- Turns a gearbox's output into the up-and-down stroke of an acetal slider, which flaps a toy bird's wings.
- The slider must move 5 mm, driven both ways.
- Slider's fork: two flat jaws 10.4 mm apart at the shaft, from 0.7 to 3.8 mm outside the gearbox wall, which is the datum.
- Shaft: a 2 mm end with a straight knurl, crests at 2.17 mm, from 0.5 to 3.5 mm outside the wall. Its thicker journal, 2.5 mm, ends in a cone that can serve as a stop. Nothing inside the gearbox keeps the shaft from sliding inward.
- Worst load: both wings held, 6 N on the jaws; 125 rpm.
- It must not rub on the wall, and must stay within 5 mm of it.
- It should run quietly against the slider. 200,000 a year.

A 5 mm stroke needs a 2.5 mm throw. A full disc of 10 mm fills the fork with about 0.2 mm a side, so the slider is driven both ways with little knock. The disc also surrounds the shaft: at the thin side 1.5 mm of plastic remains round the bore, where a small crank pin would need an arm of its own.

The worst torque is 6 N x 2.5 mm = 15 mN m. A 1.97 mm bore lets the knurl cut in and carry it, and chamfers at both mouths start the press straight.

The disc is 3.4 mm thick. Its inner face stands 0.25 mm off the wall, and it covers nearly the full width of the jaws. But nothing else stops the shaft from sliding inward, so after 0.25 mm a bare disc would rub on the wall, which it must not. So a bought polyester washer, 2.6 mm inside, 5 mm outside and 0.15 mm thick, goes on the journal before the disc is pressed on, and keeps the disc off the wall. The bore's chamfer stops on the journal's cone, which leaves the washer 0.1 mm of play, so the press can't clamp it. I mould the disc in PA6, since unlike plastics rub more quietly than acetal on acetal. The gate goes on the outer face, so the rim stays smooth.

The model, in FreeCAD:

```python
"""Wing eccentric. Its throw points along x. The shaft's axis is z: the gearbox wall's outer face lies at z = -9.5, and outward is -z."""

import FreeCAD as App
import Part
from FreeCAD import Vector

PRESS_D = 1.97  # on a straight knurl, whose crests stand at 2.17
THROW = 2.5
ECCENTRIC_D = 10
BOX_ROOM = 8
BOX_WALL = 1.5
BOX_HALF = BOX_ROOM + BOX_WALL
CRANK_T = 3.4


def bore(d, z0, z1):
    """A bore with a lead-in at both mouths."""
    r = d / 2
    points = [(0, z0), (r + 0.3, z0), (r, z0 + 0.3), (r, z1 - 0.3), (r + 0.3, z1), (0, z1), (0, z0)]
    profile = Part.Face(Part.makePolygon([Vector(x, 0, z) for x, z in points]))
    return profile.revolve(Vector(0, 0, 0), Vector(0, 0, 1), 360)


# the 0.25 beside the wall takes a bought washer, 0.15 thick
disc = Part.makeCylinder(ECCENTRIC_D / 2, CRANK_T, Vector(THROW, 0, -BOX_HALF - 0.25 - CRANK_T))
disc = disc.cut(bore(PRESS_D, -BOX_HALF - 0.25 - CRANK_T, -BOX_HALF - 0.25))

result = disc
Part.show(result)
```
